Fitters reach the cables in a robot's turret through a four-sided opening, and this part closes it. The opening lies in a flat, raised seat with four M5 threads. From the first thread, the others are at (94, 0), (126, 42) and (70, 92) mm. The window's edges run 8 mm inside the lines that join the threads, and the seat ends about 8 mm outside them. Nothing limits the space in front. The part carries no working load, but it must take knocks, keep out chips and fingers, and come off with a hand tool. No pressure-tight joint is asked for. Production is 300 a year.

With no load and a flat seat, a flat plate is enough. Its outline runs 8 mm outside the lines between the screws, with round corners, so it ends level with the seat and leaves no edge to catch on. It overlaps the window by 16 mm along each side.

Sheet of 5052 aluminium, 3 mm thick, takes knocks over this 142 × 108 mm area and does not rust where the paint is chipped. The four 5.5 mm holes leave play for M5 screws.

The odd outline costs nothing extra on a laser, and 300 a year would not repay a press tool. Tumbling rounds the edges, so that paint holds on them.

The part in build123d (millimetres):

```python
"""Access plate. The brief's first thread is at (-60, 288) here, and the face at z = 0 lies on the seat."""

from build123d import *

CLEARANCE = {3: 3.4, 4: 4.5, 5: 5.5, 6: 6.6, 8: 9, 10: 11, 12: 13.5, 16: 17.5}
COVER_PLATE_T = 3
HOOD_SCREWS = [(-60, 288), (34, 288), (66, 330), (10, 380)]
HOOD_RIM = 8


def hood_outline(margin):
    with BuildSketch() as face:
        Polygon(*HOOD_SCREWS, align=None)
        offset(amount=margin)
        if margin < 0:
            fillet(face.vertices(), 8)
    return face.sketch


with BuildPart() as plate:
    with BuildSketch():
        add(hood_outline(HOOD_RIM))
        with Locations(*HOOD_SCREWS):
            Circle(CLEARANCE[5] / 2, mode=Mode.SUBTRACT)
    extrude(amount=COVER_PLATE_T)

result = plate.part
```
